- Job: joins two live contact blades to a relay's armature and insulates them from it and from each other, at 250 V AC.
- Datum: hinge edge and top face of the armature.
- Blades: phosphor bronze 0.25 mm thick and 3 mm wide, centred 6.6 mm either side of the middle, 1.2 mm up. Each has a 1.0 mm hole 5.5 mm in front of the edge, and just behind the hole it narrows to 2.4 mm.
- Armature: 1.1 mm thick. Holes 5.5 mm in front: 1.6 mm in the middle for a 1.5 mm rivet with a 3.0 mm head, and 1.4 mm at 2.7 mm either side.
- An insulating film 0.2 mm thick lies on the armature, with a window 3.2 x 7.0 mm round those holes.
- Load: each blade bends with 0.15 N, 19 mm in front of the edge, at every operation.
- Room: 9.2 mm to either side; 6.3 mm up, rivet head included.
- 500,000 a year.

Both blades must keep one height and stay parallel, so the carrier is moulded round them in a single shot of PBT-GF30 V0. Plastic fills the hole in each blade and keys it against pulling out.

The block is 4.3 mm long and 17.4 mm wide, which puts 0.6 mm of plastic outside each blade. Under the blades lies 0.87 mm of plastic, then the film.

One rivet alone would let the carrier turn. Two pegs of 1.3 mm, 0.8 mm long, enter the armature's outer holes and stop it. A shallow key of 3.0 x 6.8 mm passes through the film's window to rest on the iron, and so locates the film too.

The rivet's head bears on a raised boss 4.6 mm wide and stays 4.7 mm from the blades. A rib 1 mm thick stands 1.1 mm out in front, as a barrier between the poles.

The part in CadQuery (millimetres):

```python
"""Blade carrier.

The origin is the hinge edge, on the armature's underside: y runs up from there, so heights are 1.1 mm more than
from the armature's top face. The front is toward -x, and z runs across the blades.
"""

import cadquery as cq

POLE_Z = 6.6
POLES = (POLE_Z, -POLE_Z)
RIB = 1.0
ARM_T = 1.1
RIVET_X = -5.5
RIVET_D = 1.5
PEG_D, PEG_L, PEG_Z, KEY_L, KEY_W = 1.3, 0.8, 2.7, 3.0, 6.8
FILM_T = 0.2
CARRIER_L, CARRIER_W, CARRIER_TOP, CARRIER_BOSS_TOP, CARRIER_BOSS_W = 4.3, 17.4, 4.8, 5.4, 4.6
BARRIER_L, BARRIER_TOP = 1.1, 3.7
BLADE_T, BLADE_W, BLADE_Y, BLADE_ROOT = 0.25, 3.0, 2.3, -8.0
TAIL_X, TAIL_W, TAIL_HOLE_D = -2.9, 2.4, 1.0
HOLE_PLAY = 0.1  # rivets in their holes


def block(x, y, z):
    """A box between two values on each axis."""
    return (
        cq.Workplane("XY")
        .box(x[1] - x[0], y[1] - y[0], z[1] - z[0], centered=False)
        .translate((x[0], y[0], z[0]))
    )


def about(middle, width):
    return middle - width / 2, middle + width / 2


def blade_side():
    """One side of the blade; it narrows to its tail inside the carrier."""
    return [
        (BLADE_ROOT, BLADE_W / 2),
        (RIVET_X + 0.7, BLADE_W / 2),
        (RIVET_X + 1.2, TAIL_W / 2),
        (TAIL_X, TAIL_W / 2),
    ]


def make_moving_blade():
    """The flat middle of the blade, from its root to the bend of its tail."""
    half = blade_side()
    return (
        cq.Workplane("XZ", origin=(0, BLADE_Y + BLADE_T / 2, 0))
        .polyline([(x, -z) for x, z in half] + half[::-1])
        .close()
        .extrude(BLADE_T)
        .edges("|Y and (not <X) and (not >X)")
        .fillet(0.3)
        .faces("<Y")
        .workplane(origin=(RIVET_X, BLADE_Y, 0))
        .hole(TAIL_HOLE_D)  # key for the carrier
    )


seat, front = ARM_T + FILM_T, RIVET_X - CARRIER_L / 2
blade = make_moving_blade()

carrier = block(about(RIVET_X, CARRIER_L), (seat, CARRIER_TOP), about(0, CARRIER_W))
carrier = carrier.union(
    block(about(RIVET_X, CARRIER_L), (CARRIER_TOP, CARRIER_BOSS_TOP), about(0, CARRIER_BOSS_W))
)
carrier = carrier.union(
    block((front - BARRIER_L, front), (seat, BARRIER_TOP), about(0, RIB))  # barrier between the poles
)
carrier = carrier.union(
    block(about(RIVET_X, KEY_L), (ARM_T, seat), about(0, KEY_W))  # key through the film
)

pegs = (
    cq.Workplane("XZ", origin=(RIVET_X, ARM_T, 0))
    .pushPoints([(0, PEG_Z), (0, -PEG_Z)])
    .circle(PEG_D / 2)
    .extrude(PEG_L)
)
carrier = carrier.union(pegs)

rivet_hole = (
    cq.Workplane("XZ", origin=(RIVET_X, 0, 0))
    .circle((RIVET_D + HOLE_PLAY) / 2)
    .extrude(-2 * CARRIER_BOSS_TOP)
)
carrier = carrier.cut(rivet_hole)

for z in POLES:
    carrier = carrier.cut(blade.translate((0, 0, z)))

result = carrier
```
